Design the gear that carries torque from the first stage's carrier to the second stage's planets in a coaxial wheel gearbox. Measure from the carrier's outboard face. The carrier is 5 mm thick, with a 28.2 mm bore broached with 30 module 1 tooth spaces, 30.0 mm across their bottoms. The three planets have 21 teeth, module 1, 20°, sit 25.5 mm from the axle and lie from 19.6 to 32.6 mm.

The motor shaft runs through the middle, and its own pinion, 20 mm over the tips, must pass through at assembly. Around the gear is a fixed bore of 33.5 mm, closed by a shoulder at 33.2 mm. Peak torque is 22 N m at up to 569 rpm, both ways, in grease. It must not work loose in the carrier. We build 2,000 a year.

The planets' centres call for 2 x 25.5 - 21 = 30 teeth, the same number as the carrier's spaces. One hob can therefore cut gear and spline in a single pass, right through the 32.6 mm length.

Over the first 5 mm the blank is turned down and finish ground to 30.04 mm. The shortened teeth there enter the carrier's spaces with a 0.04 mm press on the outside. The full 32 mm teeth behind form a shoulder that stops against the carrier.

The bore is 20.6 mm, which lets the 20 mm pinion through with 0.3 mm all round and leaves 3.45 mm under the tooth roots. Shear in that tube is about 8 MPa at 22 N m. The tips clear the fixed bore by 0.75 mm, so the gear can centre itself among its planets. It is 16MnCr5, carburised, because each tooth meets three planets every turn.

The part in CadQuery (millimetres):

```python
"""Second sun."""

from math import acos, cos, degrees, hypot, pi, radians, sin, tan
import cadquery as cq


def polar(r, angle):
    return r * cos(radians(angle)), r * sin(radians(angle))


HEAVY_PRESS = 0.04
LEAD_IN = 0.5
MODULE, PRESSURE_ANGLE, BACKLASH = 1, 20, 0.03
SUN2_TEETH = 30
PLANET2_W = 13
WASHER_T = 0.5
FLOAT = 0.1
BEARING_W = 13.5
SHOULDER_Z = -17
INNER_SEAT = SHOULDER_Z - BEARING_W
PLANET2_Z = INNER_SEAT - WASHER_T - FLOAT - PLANET2_W
NEST_Z = -57
THRUST_T = 1.5
CARRIER1_T = 5
CARRIER1_Z = NEST_Z - THRUST_T - 2 * FLOAT - CARRIER1_T
SPLINE_D = 30
SUN2_BORE = 20.6
SUN2_L = PLANET2_Z + PLANET2_W - CARRIER1_Z


def tip_d(teeth):
    return MODULE * (teeth + 2)


SECOND_SUN = [(SUN2_BORE, 0, LEAD_IN), (SPLINE_D + HEAVY_PRESS, 0, 0.3), (SPLINE_D + HEAVY_PRESS, CARRIER1_T), (tip_d(SUN2_TEETH), CARRIER1_T),
              (tip_d(SUN2_TEETH), SUN2_L, LEAD_IN), (SUN2_BORE, SUN2_L, LEAD_IN)]


def corners(profile):
    """The (radius, z) corners of a profile, with its chamfers."""
    plain, points = [(p[0] / 2, p[1]) for p in profile], []
    for k, (r, z) in enumerate(plain):
        size = profile[k][2] if len(profile[k]) > 2 else 0
        if not size:
            points.append((r, z))
            continue
        for to_r, to_z in (plain[k - 1], plain[(k + 1) % len(plain)]):
            share = size / hypot(to_r - r, to_z - z)
            points.append((r + (to_r - r) * share, z + (to_z - z) * share))
    return points


def gear_outline(teeth, root_d, outer_d, thinning):
    """Involute teeth between two diameters, the first on +x."""
    pressure = radians(PRESSURE_ANGLE)
    base, root, tip = MODULE * teeth / 2 * cos(pressure), root_d / 2, outer_d / 2

    def half_angle(r):
        roll = acos(min(base / r, 1))
        return degrees((pi / 2 - thinning / MODULE) / teeth + tan(pressure) - pressure - tan(roll) + roll)

    foot = max(base, root)
    flank = (foot + tip) / 2
    step = 360 / teeth
    outline = cq.Workplane("XY").moveTo(*polar(root, -half_angle(foot)))
    for middle in (k * step for k in range(teeth)):
        if foot > root:
            outline = outline.lineTo(*polar(foot, middle - half_angle(foot)))
        outline = (
            outline
            .threePointArc(polar(flank, middle - half_angle(flank)), polar(tip, middle - half_angle(tip)))
            .threePointArc(polar(tip, middle), polar(tip, middle + half_angle(tip)))
            .threePointArc(polar(flank, middle + half_angle(flank)), polar(foot, middle + half_angle(foot)))
        )
        if foot > root:
            outline = outline.lineTo(*polar(root, middle + half_angle(foot)))
        outline = outline.threePointArc(polar(root, middle + step / 2), polar(root, middle + step - half_angle(foot)))
    return outline.close()


profile = SECOND_SUN
teeth = SUN2_TEETH
width = SUN2_L

blank = cq.Workplane("XZ").polyline(corners(profile)).close().revolve(360, (0, 0, 0), (0, 1, 0))
toothed = gear_outline(teeth, MODULE * (teeth - 2.5), tip_d(teeth) + 0.1, BACKLASH).extrude(width)

result = blank.intersect(toothed)
```
